- Side wall of the box that ties an aircraft's main wing tube to its fuselage floor.
- Datum: x forward from the tail cone's end, z up from the ground.
- Two plywood frames, 3 mm thick, stand across the aircraft with inner faces at x = 755 and 775. Their side edges have notches 3 mm deep and 16.15 mm high, centred on z = 68 and 132.
- The floor's top is at z = 46. The slot in the foam above ends at z = 161.4.
- The tube's sleeve, 14 mm across, passes through at x = 765, z = 150, and is glued.
- Worst load: when the parachute opens, about 310 N upward on the sleeve at each web.
- Thickness available across the aircraft: 3 mm.
- Every gram counts. Dry surroundings.
- Quantity: 4,000 a year.

Load comes in at one hole and leaves through glued edges, all in one plane. A 3 mm birch plywood plate does that, glues to its neighbours, and is laser cut with its tabs.

The plate fills the 20 mm between the frames, from z = 46 to 161. Two pairs of 16 mm tabs enter the frames' notches, so the box squares itself before the glue sets. The sleeve's hole is 14.1 mm.

Beside the hole, 2 × 2.95 × 3 mm carries 310 N at about 18 MPa in tension. Three upright slots of 22 × 10 mm save mass lower down, and leave 5 mm on each side, at about 10 MPa.

The weak spot is the bridge over the hole, which the room above limits to 4 mm. Two shear planes of 4 × 3 mm see 13 MPa, more than the 9.5 MPa or so that handbooks give for birch plywood. Alone, the bridge holds about 230 N of the 310 N. The glue round the sleeve has to share the load, and a pull test must confirm it.

CAD program (CadQuery, mm):

```python
"""Spar web, drawn flat: y here is the height z above the ground, and the thickness runs along the program's z."""

import cadquery as cq

PLY = 3  # birch plywood
FIT = 0.1  # glue line and sliding play
FLOOR_TOP = 46
FRAME_X = (752, 775)
WEB_TENONS = (68, 132)
WEB_TOP = 161
TENON_L = 16
WEB_SLOT = (22, 10)
WEB_SLOT_Z = 94
WEB_SLOT_PITCH = 28
MAIN_SPAR = (765, 150)
MAIN_SLEEVE = 14

x0, x1 = FRAME_X[0] + PLY, FRAME_X[1]
web = (
    cq.Workplane("XY")
    .moveTo((x0 + x1) / 2, (FLOOR_TOP + WEB_TOP) / 2)
    .rect(x1 - x0, WEB_TOP - FLOOR_TOP)
    .extrude(PLY)
    .pushPoints([((x0 + x1) / 2, z) for z in WEB_TENONS])
    .rect(x1 - x0 + 2 * PLY, TENON_L)
    .extrude(PLY)
    .pushPoints([MAIN_SPAR])
    .circle((MAIN_SLEEVE + FIT) / 2)
    .cutThruAll()
    .pushPoints([(MAIN_SPAR[0], WEB_SLOT_Z + i * WEB_SLOT_PITCH) for i in (-1, 0, 1)])
    .slot2D(*WEB_SLOT, angle=90)
    .cutThruAll()
)

result = web
```
